Above a pool cleaner's body stands an open carrying arch, in which its own hose could hook. A clear scoop is wanted to close the arch. Datum: floor level below the cleaner's centre; x sideways, y forward, z up, in mm.

- The arch's inner faces lie at x ±24 at y −4, z 216, and at ±28.5 at y 20, z 208.5. At the rear the inner face is at y −36, z 221.
- Each side has a ledge, 18 long, 3 thick and reaching in to about x 22.5, centred at (±25.5, 4, 213). It follows the arch, which falls forward. The scoop hangs on these.
- It goes in from below and comes out by hand.
- The arch carries the lifting load. The scoop bears a metre of wet hose laid on it, 12 N.
- Stay above z 165, over the body.
- Sun and chlorinated water.
- 40,000 a year.

The scoop has to be clear and flex over two ledges, so it is injection moulded in clear TPU. For sun and pool water this must be a UV-stabilised aliphatic polyether grade: aromatic ones turn yellow, and polyester ones break down in water. Its skin is 2.2 mm at the sides and about 2.4 mm on top.

The outline follows the inside of the arch closely. Above z 212.5 it leans forward with the arch, and below that the skirt is raked by 18°, the direction in which the mould draws. The crown reaches z 229.5, higher than the arch's rear bar, so a hose slides over it. The front is open, with a thicker rim 6 mm wide that stiffens the free edge.

A slot in each side takes a ledge with about 0.1 mm to spare above, below and at each end. The soft walls spring inward as the scoop is pushed up, then close over the ledges. The slots lie across the mould's draw, so a side core shapes each of them. Half of 12 N on each ledge is a small load for this wall. Three low ribs lie on the crown and six stand outside the skirt.

CAD program (CadQuery, mm):

```python
"""Vane. The clear scoop in the handle."""

import math
import cadquery as cq

ARCH = [(39.3, 79, 155, 8.2, 15.5), (39, 74.5, 167.5, 8.2, 15.5), (37.5, 63, 182.5, 8.1, 15.5), (35.5, 44, 196.5, 8, 15), (32.5, 20, 208.5, 8, 14.5), (28, -4, 216, 8, 14), (21.5, -23, 220, 8, 14.5), (11.5, -36.5, 221, 8.5, 15), (0, -41.5, 221, 9, 15)]  # x, y, z, width, depth
ARCH_PULL = 35  # its mould opens this far from upright
VANE_T, VANE_RAKE, VANE_Z, VANE_FRONT, VANE_RIM = 2.2, 18, 212.5, 52, 6
VANE_PLAN = [(0, -40.1), (8, -36.1), (16.2, -24), (23, -5), (28, 16.5), (31, 38), (33.5, 62)]
VANE_X = (0, 12, 24, 38)
VANE_ROWS = [(-50, (226.5, 226, 224, 219)), (-22, (229.5, 228, 224, 217)), (4, (226.5, 224.5, 220, 211)), (30, (217.5, 215.5, 210.5, 200.5)), (58, (200, 198, 193, 183))]
VANE_EDGE = [(-90, 194), (-60, 194), (-30, 191.5), (0, 192.5), (30, 190), (60, 181), (90, 172)]  # y, z of the skirt's lower edge
VANE_RIBS = [(4.5, -38.2, -65), (12.6, -29.5, -31), (20.6, -11.6, -17)]  # x, y, and the way that each faces
VANE_LUG = (25.5, 4, 213.1, 18)  # x, y, z, length


def tan(degrees):
    return math.tan(math.radians(degrees))


def across(half):
    """The points of a right half, with those of the left half before them."""
    return [(-p[0], *p[1:]) for p in half[::-1] if p[0]] + list(half)


def inset(corners, by):
    """The corners of a polygon whose sides have moved inward."""
    points = [cq.Vector(*c) for c in corners]
    hand = math.copysign(1, sum(a.cross(b).z for a, b in zip(points, points[1:] + points[:1])))
    moved = []
    for k, p in enumerate(points):
        a, b = (p - points[k - 1]).normalized(), (points[(k + 1) % len(points)] - p).normalized()
        q = p + cq.Vector(-a.y - b.y, a.x + b.x) * (hand * by / (1 + a.dot(b)))
        moved.append((q.x, q.y))
    return moved


def oblong(length, width, radius):
    """A rectangular face with round corners."""
    face = cq.Face.makeFromWires(cq.Workplane("XY").rect(length, width).val())
    return face.fillet2D(radius, face.Vertices())


def prism(face, start, end, way):
    return cq.Solid.extrudeLinear(face.translate(way * start), way * (end - start))


def even_relief(xs, rows, down=0.0, bottom=-30):
    """All that lies under a smooth surface, given by its heights at xs in rows along y and lowered by down.

    The surface's left half mirrors its right.
    """
    wires = []
    for y, heights in rows:
        top = across([(x, z - down) for x, z in zip(xs, heights)])
        wires.append(
            cq.Workplane("XZ", origin=(0, y, 0))
            .spline(top, parameters=[float(x) for x, _ in top])
            .lineTo(xs[-1], bottom)
            .lineTo(-xs[-1], bottom)
            .close()
            .val()
        )
    return cq.Workplane(obj=cq.Solid.makeLoft(wires))


def vane_lug(side, grow):
    x, y, z, length = VANE_LUG
    way = cq.Vector(side * (ARCH[4][0] - ARCH[5][0]), ARCH[4][1] - ARCH[5][1], ARCH[4][2] - ARCH[5][2]).normalized()
    plane = cq.Plane((side * x, y, z), way, cq.Vector(0, -way.z, way.y))
    face = oblong(length + 2 * grow, 9, 2).moved(cq.Location(plane))
    return prism(face, -1.3 - grow, 1.3 + grow, cq.Vector(0, tan(ARCH_PULL), 1))


RAKE = cq.Vector(0, -tan(VANE_RAKE), 1)


def vane_wall(less):
    """The vane's outline as a solid: raked below the handle, and leaning with it above."""
    wires = []
    for z, lean, draft in ((170, RAKE.y, 1), (VANE_Z, 0, 0), (240, tan(ARCH_PULL), 0)):
        points = inset(across(VANE_PLAN) + [(VANE_PLAN[-1][0], 90), (-VANE_PLAN[-1][0], 90)], less + (z - VANE_Z) * tan(draft))
        wires.append(
            cq.Workplane("XY", origin=(0, lean * (z - VANE_Z), z))
            .spline(points[:-2])
            .lineTo(*points[-2])
            .lineTo(*points[-1])
            .close()
            .val()
        )
    return cq.Workplane(obj=cq.Solid.makeLoft(wires, True))


def under_vane_edge():
    return (
        cq.Workplane("YZ")
        .spline(VANE_EDGE)
        .lineTo(VANE_EDGE[-1][0], 150)
        .lineTo(VANE_EDGE[0][0], 150)
        .close()
        .extrude(60, both=True)
    )


def crown(down):
    return even_relief(VANE_X, VANE_ROWS, down)


def ahead(y):
    return (
        cq.Workplane("XY", origin=(0, 0, 150))
        .polyline([(-60, y + 8), (0, y - 3), (60, y + 8), (60, 130), (-60, 130)])
        .close()
        .extrude(100)
        .edges("|Z and <Y")
        .fillet(120)
    )


vane = vane_wall(0).intersect(crown(0))
vane = vane.union(vane_wall(0.6).intersect(crown(-0.9)).intersect(ahead(VANE_FRONT - VANE_RIM)))

for x, y, way in VANE_RIBS:
    for side in (1, -1):
        foot = oblong(4, 2, 0.8).moved(cq.Location((side * x, y, VANE_Z), (0, 0, 1), 90 - side * (90 - way)))
        vane = vane.union(cq.Workplane(obj=prism(foot, -45, -1.5 - (y + 38) * 0.1, RAKE)))

ridges = (
    cq.Workplane("XY", origin=(0, -4, 215))
    .pushPoints([(-7, 0), (0, 0), (7, 0)])
    .rect(1.6, 40)
    .extrude(25)
    .edges("|Z")
    .fillet(0.7)
    .intersect(crown(-1))
)

vane = (
    vane.union(ridges)
    .cut(vane_wall(VANE_T).intersect(crown(VANE_T + 0.2)))
    .cut(under_vane_edge())
    .cut(ahead(VANE_FRONT))
    .cut(cq.Workplane(obj=vane_lug(1, 0.1)))
    .cut(cq.Workplane(obj=vane_lug(-1, 0.1)))
)

result = vane
```
